Wave washers press on a stack of brittle magnet rings in a vacuum pump, and they touch at two crests only. Put something between them that spreads the load.

It sits on a fixed post of 20.97 mm diameter, along which the magnets are adjusted by 0.5 mm each way. Above it lies the lowest magnet, 21 mm bore and 27 mm outside. Below it are the wave washers, 21.5 mm bore and 27 mm outside, pressing with up to 323 N. The space between magnet and crests is 0.5 mm. Round all this a rotor head spins at 60,000 rpm with a bore of 28 mm at its narrowest, and nothing may come within 0.4 mm of it.

The magnets' field must not be disturbed. High vacuum, up to 90 °C. We build 1,500 pumps a year with one of these in each.

A flat ring does this. The space fixes its thickness at 0.5 mm, which is a stock sheet. Two crests with 323 N put about 160 N on each spot, so it must be harder than plain aluminium. It must also be non-magnetic, or it would draw the field out of the lowest magnet. Stainless steel 304L meets both and is clean in vacuum.

The bore is 21.4 mm, 0.2 mm per side round the post, so the ring drops on and can follow the magnets when they are adjusted. The outside is 26.6 mm. Pushed fully to one side, its edge reaches a radius of 13.5 mm, level with the magnets and almost 0.5 mm from the spinning bore at its narrowest.

It is laser cut, with no forming, because it has to lie flat against the magnet.

CAD program (build123d, mm):

```python
"""Magnet shim."""

from build123d import *

SHIM = (21.4, 26.6)
SHIM_T = 0.5


def section(*corners):
    """Half section of a turned piece. A corner is (diameter, z) or (diameter, z, chamfer)."""
    with BuildSketch(Plane.XZ) as half:
        Polygon(*[(d / 2, z) for d, z, *_ in corners], align=None)
        for d, z, size in (c for c in corners if len(c) == 3):
            chamfer(half.vertices().sort_by_distance((d / 2, z))[0], size)
    return half.sketch


def ring(bore, d, z0, z1, *edge):
    """Half section of a plain ring."""
    return section((bore, z0, *edge), (d, z0, *edge), (d, z1, *edge), (bore, z1, *edge))


def plain_ring(bore, d, h, *edge):
    with BuildPart() as p:
        revolve(ring(bore, d, 0, h, *edge))
    return p.part


result = plain_ring(*SHIM, SHIM_T)
```
